All the gear of a switch cabinet, about 20 kg, is built onto one plate on the bench; the plate then goes in through the front. 500 a year. Datum: the cabinet's middle and underside (x/height).

The opening is 554 mm wide, from height 32.5 to 977. Four M8 studs at ±255/45 and ±255/955 have 18 mm collars that hold the plate 15 off the back wall.

Bolted from the front, M6: switch at −126 and −54/295 and 433, 208/334 and 394; control section at −263.5 and 253.5/764 and 878. Earth posts, M8 from behind: 252/101 and 236. Duct, 4.8 mm rivets: 248.5/285, 485, 685.

Screw heads 8.5 across stick out behind the switch at −128/409, −128/319, −50/319, −41/384, and M3 tips at −38/341, −16/331; more end flush at −90 and −33/294 and 434.

Someone may lean on the gear with 150 N. Other switch sizes should fit too.

The plate must pass the opening fully equipped, so it measures 550 × 934 mm, 2 mm clear at each side.

Flat 3 mm sheet would be too limp: 150 N in the middle bends it by 150 × 910³ / (48 × 210,000 × 1,240) = 9 mm. Side flanges raise the section from 1,240 to about 8,400 mm⁴, and the bend falls to 1.3 mm. On one spot in the middle, the load also dishes the sheet between the flanges. With a sheet stiffness of 210,000 × 3³ / (12 × 0.91) = 519,000 N mm, that adds 0.0162 × 150 × 550² / 519,000 = 1.4 mm. The middle so gives about 2.7 mm, still less than a third of the flat sheet's bend. All flanges are 17 deep over the sheet and end 1 mm before the back wall. Those at top and bottom stop 240 from the middle, so the corners lie flat on the stud collars.

Ten 8.7 mm holes take M6 clinch nuts, since nobody can hold a nut behind the plate once it hangs. They are drilled after bending, because the outermost lie close to a bend. Holes of 12 and 6 mm clear the switch's screws, and 28 more serve other switch sizes.

Galvanised sheet needs no paint, so the earth posts meet bare metal.

The model, in CadQuery:

```python
"""Mounting plate."""

import cadquery as cq

HEIGHT = 1000
PLATE_STUDS = [(x, z) for z in (45, 955) for x in (-255, 255)]
PLATE_W = 550
PLATE_H = 934
PLATE_T = 3
PLATE_FLANGE = 17
PLATE_FOLD = 240
SPARE_HOLES = {  # by diameter: the plate is pierced for other sizes of switch too
    13: [(-159, 657)],
    9: [(-206, 568), (-203, 503), (-166, 503), (-147, 503), (58, 510), (203, 583), (224, 513)],
    6.5: [(-254, 657), (-99, 513), (-51, 544), (-51, 504), (-17, 535), (-2, 575), (17, 566), (168, 657), (175, 583), (48, 458), (-252, 109), (168, 109)],
    4: [(-258, 695), (-211, 695), (-258, 630), (-211, 630), (-258, 600), (-234, 573), (214, 589), (-165, 251)]}
EARTH_X = 252
EARTH_POSTS = (101, 236)
EARTH_HOLE = 9
CONTROL_Z = 821
CONTROL_X = (-254, 244)
CONTROL_BOLTS = [(x, y) for x in (CONTROL_X[0] - 9.5, CONTROL_X[1] + 9.5) for y in (-57, 57)]
RIVET_D = 4.8
DUCTS = {  # length, width, height, pitch and width of the slots, fixing holes
    "upper": (495, 40, 60, (10, 5), (-220, 0, 220)), "lower": (493, 40, 60, (10, 5), (-220, 0, 220)), "link": (129, 25, 60, (10, 5), (-45, 45)),
    "long": (450, 25, 80, (10, 4), (-200, 0, 200)), "door": (412, 40, 80, (10, 4), (-165, 0, 165))}
LONG_DUCT = (248.5, 485)
SHAFT_X = -20
SWITCH_Z = 364
POLE_W = 44
MECHANISM_W = 48
END_W = 10
POLE_X = [MECHANISM_W / 2 + POLE_W * (k + 0.5) for k in range(4)]  # N, L1, L2, L3
FRAME_BOLTS = [(x, y) for x in (-106, -34) for y in (-69, 69)]
COVER_SCREWS = [(x, y) for x in (-70, -13) for y in (-70, 70)]
REAR_PILLARS = [(-108, 45), (-108, -45), (-30, -45)]
LEVER_PIVOT = (-21, 20)
MICRO_HOLES = [(-18, -22.8), (4.2, -33.1)]
CLINCH_NUTS = {5: (6.4, 8.7, 2), 6: (8.7, 11, 4)}  # hole in the sheet, across, height


def drill(d, places):
    return cq.Workplane("XY").pushPoints(places).circle(d / 2).extrude(-PLATE_T)


def folded(width, length):
    """A sheet along y with both long edges folded down, its top at z = 0."""
    outer = (
        cq.Workplane("XY", origin=(0, 0, -PLATE_FLANGE))
        .box(width, length, PLATE_FLANGE, centered=(True, True, False))
        .edges("|Y and >Z").fillet(2 * PLATE_T)
    )
    inner = (
        cq.Workplane("XY", origin=(0, 0, -PLATE_FLANGE))
        .box(width - 2 * PLATE_T, length, PLATE_FLANGE - PLATE_T, centered=(True, True, False))
        .edges("|Y and >Z").fillet(PLATE_T)
    )
    return outer.cut(inner)


def pad(size, r, at):
    """A rounded rectangle as thick as the plate."""
    return cq.Workplane("XY").center(*at).rect(*size).extrude(-PLATE_T).edges("|Z").fillet(r)


def duct_holes(name, at, upright=False):
    return [(at[0], at[1] + s) if upright else (at[0] + s, at[1]) for s in DUCTS[name][4]]


def on_switch(places):
    return [(SHAFT_X + x, SWITCH_Z + y) for x, y in places]


END_X = POLE_X[-1] + POLE_W / 2 + END_W
FOOT_BOLTS = [(END_X + 18, y) for y in (-30, 30)]
PLATE_NUTS = on_switch(FRAME_BOLTS + FOOT_BOLTS) + [(x, CONTROL_Z + y) for x, y in CONTROL_BOLTS]  # M6, clinched in from behind
EARTH_FIXINGS = [(EARTH_X, z) for z in EARTH_POSTS]
LONG_DUCT_RIVETS = duct_holes("long", LONG_DUCT, True)

plate = folded(PLATE_W, PLATE_H - 50).translate((0, HEIGHT / 2, 0))
plate = plate.union(pad((PLATE_W - 16, PLATE_H), 5, (0, HEIGHT / 2)))
for s in (-1, 1):  # the ends are folded back between the studs
    plate = plate.cut(pad((2 * PLATE_FOLD + 6, 18), 1, (0, (HEIGHT + s * PLATE_H) / 2)))
ends = folded(PLATE_H, 2 * PLATE_FOLD).rotate((0, 0, 0), (0, 0, 1), 90)
plate = plate.union(ends.translate((0, HEIGHT / 2, 0)))

plate = plate.cut(drill(10, PLATE_STUDS))
for d, places in SPARE_HOLES.items():
    plate = plate.cut(drill(d, places))
plate = (
    plate
    .cut(drill(12, on_switch(REAR_PILLARS + [LEVER_PIVOT] + MICRO_HOLES)))  # room for the switch's screws
    .cut(drill(6, on_switch(COVER_SCREWS)))
    .cut(drill(CLINCH_NUTS[6][0], PLATE_NUTS))
    .cut(drill(EARTH_HOLE, EARTH_FIXINGS))
    .cut(drill(RIVET_D + 0.1, LONG_DUCT_RIVETS))
)

result = plate
```
